Needed: 400,000 a year, to close the underside of a quadcopter's folding arm, back its motor and form its landing foot. Datum: fold axis, x toward the rotor, ground at z 0, mm.
- Arm above: joint at z 18.3. Outline: 8 round at the root, 6.8 wide beam, 8.8 round at x 14.2, 11.6 round at x 19 with 1.8 ribs at ±65°. A 9.5 spigot at x 19 comes down to z 17.5.
- Screw at x 8: 1.4 × 4, head 2.5 × 0.5, driven from below into a boss that ends at z 17.1.
- Fold post: 3.6, through the root. End stops meet the beam's sides.
- Spring, 5.9 outside: pushes up on the root at z 15.5 with up to 8.9 N.
- Motor: 7 across, axis x 19, lower end z 11.1. Two 0.6 leads leave there and turn up into the arm near x 14.
- Landing: one foot may take the whole 41 g.

The motor ends 11 mm above the ground, so one ABS moulding can be lid, motor cup and foot. The cup is 10.6 mm across with 1 mm walls. Three ledges in it stop 0.15 mm short of the can: they back the motor if it is pushed down, yet never hold the joint open. A bulge at x 14.2 gives the leads room to turn upward.

The foot tapers by 3° from 5.7 mm across. It is cored out to a wall of about 0.9 mm with a 1 mm sole, because a solid peg would sink as it cooled. The screw head lies in a 0.6 mm recess, just below the surface.

The cup has a window in each side, across the direction in which the mould opens, so the mould needs two slides. The rest draws straight. Above each opening the wall stands in to 3.85 mm from the motor's axis. If the cup's inside kept its 4.09 mm below the opening, the core would catch by 0.24 mm as it draws. So the wall below each window stands in by 0.32 mm as well, down to the cup's floor. It is 1.35 mm thick there, and still clears the motor.

CAD program (CadQuery, mm):

```python
"""Arm cover A."""

import math
import cadquery as cq

WALL, STOUT = 0.9, 1  # walls of the foot, and of the rest
DRAFT, LEAD_IN = 1.5, 0.3
CLEAR_D = 1.7
HEAD_SEAT_D = 2.9
POST_D = 3.6
ARM_L = 19
ARM_W = 6.8
ARM_SEAM = 18.3
ARM_BOTTOM = 15.5
DRUM_R, ROOT_X, COLLAR_R, BULGE_X, BULGE_R = 4, 3.1, 5.8, 14.2, 4.4
COLLAR_RIBS, COLLAR_RIB_D = (-65, 65), 1.8
SLEEVE_TOP = 28.3
SPIGOT_R = 4.75
ARM_SCREW_X, ARM_SCREW_Z = 8, 16.1
CUP_R, CUP_BOTTOM, FOOT_R, FOOT_DRAFT = 5.3, 7.4, 2.85, 3
CUP_WINDOW_X, CUP_WINDOW_W, CUP_WINDOW_Z, CUP_APRON_Z = 18.2, 5.6, (10.8, 15.1), 13.2
MOTOR_D = 7
MOTOR_L = 16
MOTOR_TOP = SLEEVE_TOP - 1.2


def turned(point, degrees, about=(0, 0)):
    """A point of the plan, turned about z and then shifted."""
    c, s = math.cos(math.radians(degrees)), math.sin(math.radians(degrees))
    return (about[0] + c * point[0] - s * point[1], about[1] + s * point[0] + c * point[1])


def drafted(sketch, z0, z1, draft=DRAFT):
    """The sketch, symmetric about x, at z0, narrowing toward z1."""
    base = cq.Plane((0, 0, z0), (1, 0, 0), (0, 0, z1 - z0))
    return cq.Workplane(base).placeSketch(sketch).extrude(abs(z1 - z0), taper=draft)


def pin(at, d, z0, z1, draft=0.5, edge=0):
    """A round boss or core pin, d across at z0 and narrowing toward z1, where its edge may be rounded."""
    length, base = abs(z1 - z0), cq.Plane((*at, z0), (1, 0, 0), (0, 0, z1 - z0))
    cone = cq.Workplane(obj=cq.Solid.makeCone(d / 2, d / 2 - length * math.tan(math.radians(draft)), length))
    if edge:
        cone = cone.faces(">Z").edges().fillet(edge)
    return cq.Workplane(obj=cone.val().moved(base.location))


def lead_in(at, d, z, way, size=LEAD_IN):
    """The chamfer in the mouth of a hole that runs up (1) or down (-1) from z."""
    return pin(at, d + 2 * size, z, z + way * (size + 0.1), 45)


def bar(x, y, z0, z1, draft=0.5):
    """A rib or pocket over the ranges x and y at z0, narrowing toward z1."""
    plan = cq.Sketch().push([(sum(x) / 2, sum(y) / 2)]).rect(abs(x[1] - x[0]), abs(y[1] - y[0])).reset()
    return drafted(plan, z0, z1, draft)


def arm_plan():
    return (
        cq.Sketch()
        .circle(DRUM_R)
        .push([(ARM_L / 2, 0)]).rect(ARM_L, ARM_W).reset()
        .push([(BULGE_X, 0)]).circle(BULGE_R).reset()
        .push([(ARM_L, 0)]).circle(COLLAR_R).reset()
        .clean()
        .vertices()
        .filter(lambda v: DRUM_R < v.Center().x < ARM_L and abs(v.Center().y) > 1)
        .fillet(1.5)
        .reset()
    )


def arm_channel(z0, z1):
    """The way of the motor leads, from the pod to the solid root."""
    length = BULGE_X - ROOT_X - 0.3
    plan = (
        cq.Sketch()
        .push([(ROOT_X + length / 2, 0)]).rect(length, ARM_W - 2 * STOUT).reset()
        .push([(BULGE_X, 0)]).circle(BULGE_R - STOUT).reset()
        .clean()
    )
    return drafted(plan, z0, z1)


def collar_ribs(z1):
    return [pin(turned((COLLAR_R - 0.5, 0), a, (ARM_L, 0)), COLLAR_RIB_D, ARM_SEAM, z1, DRAFT, 0.3) for a in COLLAR_RIBS]


def cup(inset=0):
    """The pod under the arm: the motor's cup and the bulge in which the leads turn upward."""
    top, wider = (ARM_SEAM, 0.05 - inset) if inset else (ARM_BOTTOM + 0.6, 0)
    return [
        pin((ARM_L, 0), 2 * (CUP_R + wider), top, CUP_BOTTOM + 0.3 + inset, 2, 1.6 - inset).rotate((ARM_L, 0, 0), (ARM_L, 0, 1), 180),
        pin((BULGE_X, 0), 2 * (BULGE_R - 0.2 + wider), top, CUP_BOTTOM + inset, 1, 3.2 - inset),
    ]


def aprons():
    """Behind the set-back half of each window the wall stands in as far, and below the window too, so that the core draws."""
    half = CUP_WINDOW_W / 2 - 0.1
    return (
        bar((CUP_WINDOW_X - half, CUP_WINDOW_X + half), (-6, 6), CUP_BOTTOM, ARM_BOTTOM + 0.3, 1)
        .cut(pin((ARM_L, 0), MOTOR_D + 0.9, ARM_BOTTOM + 0.5, CUP_BOTTOM - 1, 2))
        .cut(pin((BULGE_X, 0), 2 * BULGE_R - 3, ARM_BOTTOM + 0.5, CUP_BOTTOM - 1, 1))
    )


def cup_windows(reach=8):
    """One on each side, drawn by slides; an apron fills the upper half, set back in the wall."""
    outline = (
        cq.Sketch()
        .rect(CUP_WINDOW_W + 0.1 * (reach - 5), CUP_WINDOW_Z[1] - CUP_WINDOW_Z[0] + 0.1 * (reach - 5))
        .vertices()
        .fillet(0.1 * reach / 2 + 0.25)
        .reset()
    )
    window = (
        cq.Workplane("XZ", origin=(CUP_WINDOW_X, reach, sum(CUP_WINDOW_Z) / 2))
        .placeSketch(outline)
        .extrude(reach - 1.9, taper=math.degrees(math.atan(0.05)))
        .cut(pin((ARM_L, 0), 2 * CUP_R - 0.85, ARM_BOTTOM, CUP_APRON_Z, 2))
        .cut(pin((BULGE_X, 0), 2 * BULGE_R - 1.2, ARM_BOTTOM, CUP_APRON_Z, 1))
    )
    return [window, window.mirror("XZ", (0, 0, 0))]


pod = (ARM_L, 0)
cover = drafted(arm_plan(), ARM_SEAM, ARM_BOTTOM).faces("<Z").edges().fillet(0.3)
for boss in [*cup(), pin(pod, 2 * FOOT_R, CUP_BOTTOM + 1, 0, FOOT_DRAFT, 1)]:
    cover = cover.union(boss)

# outer ribs
cup_ribs = [pin(turned((CUP_R - 0.45, 0), a, pod), 1.6, ARM_BOTTOM + 0.4, CUP_BOTTOM + 2, 1.5, 0.4) for a in (-22, 22)]
for rib in cup_ribs + collar_ribs(ARM_BOTTOM + 0.4):
    cover = cover.union(rib)

backs = aprons()
for room in cup(STOUT):
    cover = cover.cut(room.cut(backs))
for pocket in [arm_channel(ARM_SEAM, ARM_BOTTOM + STOUT), *cup_windows()]:
    cover = cover.cut(pocket)
cover = cover.cut(pin(pod, 2 * (FOOT_R - WALL), CUP_BOTTOM + 1.5, STOUT, FOOT_DRAFT))
cover = cover.cut(pin(pod, 2 * SPIGOT_R + 0.2, ARM_SEAM, ARM_BOTTOM + STOUT - 0.1))

for a in (0, 135, -135):  # ledges that back the motor
    ledge = bar((2.6, 4.6), (-0.5, 0.5), CUP_BOTTOM + 1.2, MOTOR_TOP - MOTOR_L - 0.15)
    cover = cover.union(ledge.rotate((0, 0, 0), (0, 0, 1), a).translate((*pod, 0)))

result = (
    cover
    .union(pin((ARM_SCREW_X, 0), ARM_W - 1.2, ARM_BOTTOM + 0.5, ARM_SCREW_Z + STOUT, 3))
    .cut(pin((ARM_SCREW_X, 0), HEAD_SEAT_D, ARM_BOTTOM - 0.1, ARM_SCREW_Z, 3))
    .cut(pin((ARM_SCREW_X, 0), CLEAR_D, ARM_SEAM, ARM_BOTTOM))
    .cut(pin((0, 0), POST_D + 0.15, ARM_SEAM, ARM_BOTTOM - 0.1))
    .cut(lead_in((0, 0), POST_D + 0.15, ARM_SEAM, -1, 0.2))
)
```
